- Part: bottom of an outdoor battery cabinet's shell, IP54, in driving rain. 300 a year.
- Datum: middle of the front face, at plinth top; x right, y back, z up, in mm.
- Side walls: inner faces x ±748, front flanges from ±708. Back: y 646.
- Doorway: sill at z 50. The door's 18 mm gasket seats 22 ahead of the front face, out to x ±722.
- Lock rod: hooks behind the sill at x -96, reaching down to z 26.
- Plinth: M8 at x ±720, y 81 and 571.
- Two racks, 195 kg each: M8 at x ±174 and ±658, y 76 and 500, over plinth cross members.
- Gland plate: 220 x 90, centred on x 25, y 150, with M5 screws ±60 and ±35 from there. Its glands, within ±84 and ±18, hang through. Its 2.5 mm foam is to be squeezed to 1.8.
- A terminal rail and earth studs stand on the floor.

This sheet closes the shell below, forms the sill and lies between the racks and the plinth. I make it from one 2 mm galvanised sheet, punched, folded and welded to the walls, so that the sill has no seam along its length.

At both front corners, between the bend and the walls, the sheet comes forward to y 2.2. The walls' flanges end at y 2, so a sheet that stopped at y 4, where the bend begins, would leave two slots of 2 x 40 mm, which rain driven in over the plinth can reach. Now the joint is 0.2 mm wide. A slit beside the bend, 2 mm wide so that it can be punched, lets the sill fold up, and the outer corners are clipped by 2 mm to clear the bends in the walls. The joint is welded from inside along its whole length, and the weld fills the slits and the clipped corners too.

The front edge rises 50 mm, runs 22 mm forward and turns down 18 mm to give the gasket its seat. The lip points away from the doorway, so water drips off outside. Behind the sill, the lock rod ends 24 mm above the floor.

The racks' bolts pass through 9 mm holes into the cross members. The sheet is therefore clamped between foot and plinth, and the 195 kg hardly bends it.

The cable opening is 170 x 46 mm, so the glands can lift out with their plate. Around it, four M5 collars are drawn 1.8 mm upward. They give 3.8 mm of thread in a 2 mm sheet, and the plate comes to rest on them when the foam is squeezed to 1.8 mm.

The model, in build123d:

```python
"""Floor. Here z counts from the foot of the plinth, 85 mm below the brief's datum."""

from build123d import *

WIDTH, DEPTH = 1500, 650
HALF = WIDTH / 2
SHEET = 2
CORNER_GAP = 0.2  # to the walls' front flanges; the weld closes it
PLINTH_H = 85
FLOOR_Z = PLINTH_H + SHEET
WALL_X = HALF - SHEET
BACK_Y = DEPTH - 2 * SHEET  # inner face of the back
OPENING_X = 704
SILL_Z = 135
LIP_OUT, LIP_W = 22, 18  # the sill's lip, on which the door's gasket seats
SHELL_BOLT_IN, SHELL_BOLT_PITCH = 30, 490
PLINTH_MID_Y = (DEPTH + SHEET) / 2
ENTRY_AT, ENTRY_PLATE = (25, 150), (220, 90)  # gland plate between the racks; it lifts out for its glands to be tightened
ENTRY_SCREWS = [(x, y) for x in (-60, 60) for y in (-35, 35)]
RACK_X, RACK_Y = 416, 90
FOOT_X = 242
FOOT_Y = (-14, 410)
X, Y, Z = Vector(1, 0, 0), Vector(0, 1, 0), Vector(0, 0, 1)
UP = (Align.CENTER, Align.CENTER, Align.MIN)
CUT = Mode.SUBTRACT
SIDES = (-1, 1)


def rounds(centres, d):
    with BuildSketch() as sketch:
        with Locations(*centres):
            Circle(d / 2)
    return sketch.sketch


def oblongs(centres, w, h, r=0):
    with BuildSketch() as sketch:
        with Locations(*centres):
            RectangleRounded(w, h, r) if r else Rectangle(w, h)
    return sketch.sketch


def folded(path, t, inside=None):
    """The section of a sheet t thick that lies on the left of path. Its bends have an inside radius of t, if none is given."""
    points, inside = [Vector(*p) for p in path], inside or t
    ways = [(b - a).normalized() for a, b in zip(points, points[1:])]
    lefts = [Z.cross(way) for way in ways]
    other = [p + (a + b) * (t / (1 + a.dot(b))) for p, a, b in zip(points, lefts[:1] + lefts, lefts + lefts[-1:])]
    bends = [(q, p) if a.cross(b).Z > 0 else (p, q) for p, q, a, b in zip(points[1:], other[1:], ways, ways[1:])]
    with BuildSketch() as sketch:
        Polygon(*points, *reversed(other), align=None)
        for corners, r in zip(zip(*bends), (inside, inside + t)):
            fillet([sketch.vertices().sort_by_distance(corner)[0] for corner in corners], r)
    return sketch.sketch


def prism(sketch, axis, start, end, mode=Mode.ADD):
    """Extrudes a sketch along "x", "y" or "z". The sketch's coordinates are the other two, in that order."""
    plane, way = {"x": (Plane.YZ, X), "y": (Plane.XZ, Y), "z": (Plane.XY, Z)}[axis]
    extrude(sketch.moved(Pos(way * start) * plane.location), amount=abs(end - start), dir=way * (end - start), mode=mode)


def block(x0, x1, y0, y1, z0, z1, mode=Mode.ADD):
    with Locations(((x0 + x1) / 2, (y0 + y1) / 2, (z0 + z1) / 2)):
        Box(abs(x1 - x0), abs(y1 - y0), abs(z1 - z0), mode=mode)


def holes(centres, d, axis, start, end):
    prism(rounds(centres, d), axis, start, end, CUT)


def collars(places, d, t):
    """Extruded and tapped holes. Each place lies on the sheet, its z the way the collar is drawn."""
    with Locations(*places):
        Cylinder((d + t) / 2, COLLAR_H[d], align=UP)
        Cylinder(d / 2, 2 * t, mode=CUT)


def row(count, pitch, middle=0):
    return [middle + (k - (count - 1) / 2) * pitch for k in range(count)]


def grid(us, vs):
    return [(u, v) for u in us for v in vs]


def shifted(points, by):
    return [(u + by[0], v + by[1]) for u, v in points]


COLLAR_H = {3: 1.2, 4: 1.4, 5: 1.8, 6: 2, 8: 3.4}


def deck(path, z, lip_z):
    """A sheet at z whose front edge folds into the sill and its lip."""
    with BuildPart() as part:
        prism(folded(path, SHEET), "x", -OPENING_X - 2 * SHEET, OPENING_X + 2 * SHEET)
        slit, front = OPENING_X + 3 * SHEET, SHEET + CORNER_GAP
        right = [(slit, 2 * SHEET), (slit, front), (WALL_X - SHEET, front), (WALL_X, front + SHEET), (WALL_X, BACK_Y)]
        with BuildSketch(Plane.XY.offset(z)):  # past a slit beside the fold, the sheet comes forward to the walls' flanges
            Polygon(*right, *[(-u, v) for u, v in reversed(right)], align=None)
        extrude(amount=SHEET)
        block(-OPENING_X - LIP_W, OPENING_X + LIP_W, -LIP_OUT, SHEET - LIP_OUT, *lip_z)
    return part.part


def over(points, z=0, turn=(0, 0, 0)):
    return [Location((u, v, z), turn) for u, v in points]


path = [(SHEET - LIP_OUT, SILL_Z - LIP_W), (SHEET - LIP_OUT, SILL_Z - SHEET), (0, SILL_Z - SHEET), (0, PLINTH_H), (BACK_Y, PLINTH_H)]
with BuildPart() as part:
    add(deck(path, PLINTH_H, (SILL_Z - LIP_W, SILL_Z - 2 * SHEET)))
    holes(grid(row(2, WIDTH - 2 * SHELL_BOLT_IN), row(2, SHELL_BOLT_PITCH, PLINTH_MID_Y)), 9, "z", PLINTH_H, FLOOR_Z)
    holes(grid([a * RACK_X + b * FOOT_X for a, b in grid(SIDES, SIDES)], [RACK_Y + y for y in FOOT_Y]), 9, "z", PLINTH_H, FLOOR_Z)
    prism(oblongs([ENTRY_AT], ENTRY_PLATE[0] - 50, ENTRY_PLATE[1] - 44), "z", PLINTH_H, FLOOR_Z, CUT)
    collars(over(shifted(ENTRY_SCREWS, ENTRY_AT), FLOOR_Z), 5, SHEET)

result = part.part
```
